On a welding robot, a camera and a laser look out through the front window of a small box, 70 mm wide. The arc burns on the box's lid side, 42° off their line of sight, and throws light and spatter at the window. Shade it.

Measure from the top of the lid and from the front of the box. The window is a 3 mm pane on the outside of that front, and ends 72 mm down. The laser's centre is 12 mm down and the camera's 51 mm down. Both look forward, and neither view may be cut. The box has M3 threads under the lid's two front corners, 62 mm apart and 6 mm back, whose screws can hold more than the lid. The part sees drops of hot metal but no other load. We need 300 a year.

A flat visor is enough, because all the light and spatter come from one side. At 42°, a plate that reaches 56 mm beyond the front, and so 53 mm beyond the window, throws its shadow 53 · tan 42° = 48 mm down. That covers the laser, but ends 3 mm above the camera's centre, so the camera's lower half stays open to light and spatter. The part as drawn therefore misses the need. To shade the window down to its lower edge, the plate must reach 72 / tan 42° = 80 mm beyond the window, and so 83 mm beyond the front, 27 mm more than drawn. The longer visor will be knocked more often.

The plate is 76 mm wide, 3 mm more than the box on each side. It lies flat on the lid, 12 mm above the laser's centre, so it stays out of both views.

It overlaps the lid by 12 mm and shares the lid's two front screws through 3.4 mm holes, so the box needs no threads of its own for it. The material is 2 mm 5052-H32 sheet, laser-cut without a bend, tumbled and painted. It is cheap to renew once spatter has built up.

CAD program (build123d, mm):

```python
"""Sensor shield. It lies on the lid's top, z = 0; x runs forward from the back of the box, whose front is at x = 97."""

import math
from collections import namedtuple
from build123d import *

CLEAR = {3: 3.4, 4: 4.5, 5: 5.5, 6: 6.6, 8: 9, 10: 11, 12: 13.5, 16: 17.5}
LEAD_IN = 0.5  # chamfer of bores, spigots and shaft ends
STOCK = 3  # machining stock on castings


def grid(dx, dy, x=0, y=0):
    return [(x + i * dx / 2, y + j * dy / 2) for i, j in ((-1, -1), (1, -1), (1, 1), (-1, 1))]


def box_corners(x0, x1, y0, y1, r):
    return [(x0 + r, y0 + r, r), (x1 - r, y0 + r, r), (x1 - r, y1 - r, r), (x0 + r, y1 - r, r)]


def tangents(circles, inset=0):
    """The straight runs of an outline that wraps anticlockwise round circles (x, y, r); a negative r is a hollow."""
    runs = []
    for (x0, y0, r0), (x1, y1, r1) in zip(circles, circles[1:] + circles[:1]):
        a = math.atan2(y1 - y0, x1 - x0) - math.acos((r0 - r1) / math.hypot(x1 - x0, y1 - y0))
        runs.append(((x0 + (r0 - inset) * math.cos(a), y0 + (r0 - inset) * math.sin(a)), (x1 + (r1 - inset) * math.cos(a), y1 + (r1 - inset) * math.sin(a)), a))
    return runs


def outline(circles, inset=0):
    if len(circles) == 1:
        return Face(Wire.make_circle(circles[0][2] - inset, Plane((*circles[0][:2], 0))))
    runs, edges = tangents(circles, inset), []
    for (x, y, r), (_, start, a), (end, on, b) in zip(circles, runs[-1:] + runs, runs):
        middle = a + ((b - a) % math.tau if r > 0 else -((a - b) % math.tau)) / 2
        if r:
            edges.append(Edge.make_three_point_arc(start, (x + (r - inset) * math.cos(middle), y + (r - inset) * math.sin(middle)), end))
        edges.append(Edge.make_line(end, on))
    return Face(Wire(edges))


def prism(on, circles, low, high, inset=0):
    return Solid.extrude(on.offset(low) * outline(circles, inset), on.z_dir * (high - low))


def spun(on, points):
    """A profile (r, z), or (r, z, corner radius), revolved about the plane's normal."""
    face = Face(Wire.make_polygon([(p[0], 0, p[1]) for p in points]))
    for r, z, radius in (p for p in points if len(p) == 3):
        face = face.fillet_2d(radius, [face.vertices().sort_by_distance((r, 0, z))[0]])
    return on * Solid.revolve(face, 360, Axis.Z)


def rod(on, d, low, high, at=(0, 0)):
    return on * Solid.make_cylinder(d / 2, high - low, Plane((*at, low)))


def block(x0, x1, y0, y1, z0, z1):
    return Solid.make_box(x1 - x0, y1 - y0, z1 - z0, Plane((x0, y0, z0)))


def cut(*tools):
    add(list(tools), mode=Mode.SUBTRACT)


Seat = namedtuple("Seat", "name on d depth cored rise fit", defaults=(0, 0, False))
Flat = namedtuple("Flat", "name on circles rise island", defaults=(STOCK + 2, 0))  # island: a square in the middle that is left standing
SpotFaces = namedtuple("SpotFaces", "name on points d rise")


def swept(f):
    """What the cutters take away for a feature."""
    if isinstance(f, Flat):
        layer, half = prism(f.on, f.circles, 0, f.rise), f.island / 2
        return [layer.cut(f.on * block(-half, half, -half, half, 0, f.rise)) if half else layer]
    if isinstance(f, SpotFaces):
        return [rod(f.on, f.d, 0, f.rise, p) for p in f.points]
    r = f.d / 2
    if isinstance(f, Seat):
        mouth = [(r, -LEAD_IN), (r + LEAD_IN, 0), (0, 0)] if f.fit else [(r, f.rise), (0, f.rise)]
        return [spun(f.on, [(0, -f.depth), (r, -f.depth), *mouth])]
    point = r / math.tan(math.radians(f.point / 2))
    mouth = [(r, -f.thread), (f.tap / 2, -f.thread), (f.tap / 2, f.rise)] if f.tap else [(r, f.rise)]
    hole = spun(Plane.XY, [(0, -f.depth - point), (r, -f.depth), *mouth, (0, f.rise)])
    return [f.on.location * Pos(*p) * hole for p in f.points]


def machine(features):
    for feature in features:
        cut(*swept(feature))


Sheet = namedtuple("Sheet", "thickness circles holes windows bends", defaults=((), (), ()))  # holes (x, y, d); bends (x, angle, radius)


def clear_holes(points, size):
    return [(x, y, CLEAR[size]) for x, y in points]


def blank(sheet):
    with BuildPart() as flat:
        with BuildSketch():
            add(outline(sheet.circles))
            for x, y, d in sheet.holes:
                with Locations((x, y)):
                    Circle(d / 2, mode=Mode.SUBTRACT)
            for window in sheet.windows:
                cut(outline(window))
        extrude(amount=sheet.thickness)
    return flat.part.solid()


def k_factor(sheet, radius):
    return 0.38 if radius <= sheet.thickness else 0.43


def allowance(thickness, angle, radius):
    return math.radians(angle) * (radius + k_factor(Sheet(thickness, ()), radius) * thickness)


def past_bend(sheet, x, angle, radius):
    """Where the flat beyond a bend goes."""
    half, axis_z = allowance(sheet.thickness, angle, radius) / 2, sheet.thickness + radius
    return Pos(x - half, 0, axis_z) * Rot(0, -angle, 0) * Pos(-x - half, 0, -axis_z)


SENSOR_L = 97
SENSOR_W = 70
LID_SCREWS = grid(SENSOR_L - 12, SENSOR_W - 8, SENSOR_L / 2)
SENSOR_SHIELD = Sheet(2, box_corners(SENSOR_L - 12, SENSOR_L + 56, -38, 38, 2), clear_holes(LID_SCREWS[1:3], 3))
sheet = SENSOR_SHIELD
features = ()

flat, place, start, legs = blank(sheet), Location(), -9000, []
for x, angle, radius in sheet.bends:
    half = allowance(sheet.thickness, angle, radius) / 2
    leg = flat & block(start, x - half, -9000, 9000, -1, 50)
    legs += [place * s for s in [*leg.solids(),
        *[Solid.revolve(end, angle, Axis((x - half, 0, sheet.thickness + radius), (0, -1, 0))) for end in leg.faces().group_by(Axis.X)[-1]]]]
    place, start = place * past_bend(sheet, x, angle, radius), x + half
with BuildPart() as piece:
    add(legs + [place * s for s in (flat & block(start, 9000, -9000, 9000, -1, 50)).solids()])
    machine(features)

result = piece.part
```
